Eight arc magnets sit round this part and need it as their magnetic return path. Each is 8 mm long and 40 degrees wide, with an inner radius of 11.25 mm and edges 1.6 mm thick, and is glued on. The part sits without play on a 10.02 mm shaft seat. Two of them share a shaft end to end, and their magnet rows must stand 7.5 degrees apart, set by the assembly press without measuring. Together they pass 0.96 N m at peak and run at up to 4,500 rpm; 40,000 are needed a year.

A constant section 8 mm long with small ribs and holes is a natural shape for pressed and sintered steel. It leaves the die nearly finished, and only the bore is reamed.

The body is 22.3 mm across, which leaves 0.1 mm for glue under the magnets. Half the peak torque at this radius is 43 N, spread over about 500 mm² of glue, or under 0.1 MPa.

Neighbouring magnets leave a gap of 0.98 mm at their inner edge. A rib 0.85 mm wide and 0.6 mm high stands in each gap and spaces them, so the gluing needs no jig for pitch.

Two 2 mm holes lie on a 16 mm circle, 3.75 degrees off a pole. With one core turned over, straight pins through both cores set the rows 7.5 degrees apart, and one die makes both. The 10 mm bore presses on with 0.02 mm, and chamfers of 0.3 mm lead it in.

The model, in FreeCAD:

```python
"""Rotor core. Back iron of one row of magnets"""

import FreeCAD as App
import Part
from FreeCAD import Vector

BREAK = 0.3  # chamfers and lead-ins
CORE_SEAT_D = 10
POLES = 8
SKEW = 7.5
LAMINATIONS = 32
LAMINATION_T = 0.5
CORE_D = 22.3
CORE_RIB_W, CORE_RIB_H, CORE_HOLE, CORE_HOLE_CIRCLE = 0.85, 0.6, 2, 16
STACK_H = LAMINATIONS * LAMINATION_T
CORE_H = STACK_H / 2

ORIGIN, Z = Vector(0, 0, 0), Vector(0, 0, 1)


def core_blank():
    """Ribs space the magnets. The two holes lie half the skew off a pole: with one core turned over, pins through both set the skew."""
    # the seam of the cylinder lies under a rib
    body = Part.makeCylinder(CORE_D / 2, CORE_H).rotated(ORIGIN, Z, 180 / POLES)
    rib = Part.makeBox(2 * CORE_RIB_H, CORE_RIB_W, CORE_H, Vector(CORE_D / 2 - CORE_RIB_H, -CORE_RIB_W / 2, 0))
    rib = rib.makeFillet(0.25, [e for e in rib.Edges if e.BoundBox.ZLength > CORE_H / 2])
    ribs = [rib.rotated(ORIGIN, Z, (i + 0.5) * 360 / POLES) for i in range(POLES)]
    body = body.multiFuse(ribs).removeSplitter()

    hole = Part.makeCylinder(CORE_HOLE / 2, CORE_H, Vector(CORE_HOLE_CIRCLE / 2, 0, 0))
    return body.cut([hole.rotated(ORIGIN, Z, SKEW / 2 + a) for a in (0, 180)])


bore = CORE_SEAT_D / 2
core = core_blank().cut([
    Part.makeCone(bore + BREAK, bore, BREAK),
    Part.makeCylinder(bore, CORE_H - 2 * BREAK, Vector(0, 0, BREAK)),
    Part.makeCone(bore, bore + BREAK, BREAK, Vector(0, 0, CORE_H - BREAK)),
])

result = core
Part.show(result)
```
